Between the hub and the edge ring of a pressure lid lies a shell, the piece to be designed. In use the steam under it is at 126 °C and 1.4 bar above the air outside. At the design pressure, 2.3 bar above the air outside, steam is at 137 °C and pushes the whole lid up from below with 28 kN in all, and a screw holds the lid down at the hub.

The hub is 115.7 mm in diameter and is set through the shell. The edge ring offers a conical seat from 185 to 196 mm radius, which rises toward the hub at 17°. The shell's inner face is to stand about 42 mm higher at the hub than at 194 mm radius. The lid must deflect little, or its seal loses its squeeze, and it is carried by hand on a swinging arm, so weight matters. Two thousand lids are made a year, and the inside is washed with descaler.

A flat plate thin enough to swing easily would bend past its yield under this load. A straight cone from hub to ring carries it mainly as thrust along its slope. Rising 42 mm over 136 mm of radius gives 17°.

The highest thrust is at the hub. Less the pressure on the hub itself, 25.6 kN crosses a 364 mm circumference: 25,600 / (364 x 4 x sin 17°) = 60 MPa in a 4 mm wall. Some bending adds to that near the welds, so 4 mm keeps a margin and keeps the lid stiff.

The cone is spun from 304 sheet, which stands descaler and welds to hub and ring. Spinning needs only a simple former at this volume. The centre is then turned out to 116 mm, a close fit on the hub for welding from both sides. The outer edge ends at 194 mm on the inner face, so 9 mm of cone lies on the ring's seat.

The model, in build123d:

```python
"""Lid dome. A cone, which carries the screw's thrust with little bending; built upside down, as it is spun."""

from math import cos, radians, sin, tan
from build123d import *

CUT = Mode.SUBTRACT
DOME_T, DOME_SLOPE, DOME_FLAT, DOME_R, DOME_BLEND = 4, 17, 50, 194, 20
BOSS_SPIGOT = 116


def dome_section(grown):
    slope = radians(DOME_SLOPE)
    edge = Vector(DOME_R, (DOME_R - DOME_FLAT) * tan(slope)) + Vector(sin(slope), -cos(slope)) * grown
    with BuildSketch(Plane.XZ) as section:
        Polygon((0, -grown), (DOME_FLAT + grown * tan(slope / 2), -grown), edge, *([(DOME_R, (DOME_R - DOME_FLAT) * tan(slope))] if grown else []), (0, (DOME_R - DOME_FLAT) * tan(slope)), align=None)
        fillet(section.vertices().group_by(Axis.Y)[0].sort_by(Axis.X)[-1], DOME_BLEND + grown)
    return section.sketch


with BuildPart() as dome:
    revolve(dome_section(DOME_T), Axis.Z)
    revolve(dome_section(0), Axis.Z, mode=CUT)
    Hole(BOSS_SPIGOT / 2)

result = dome.part
```
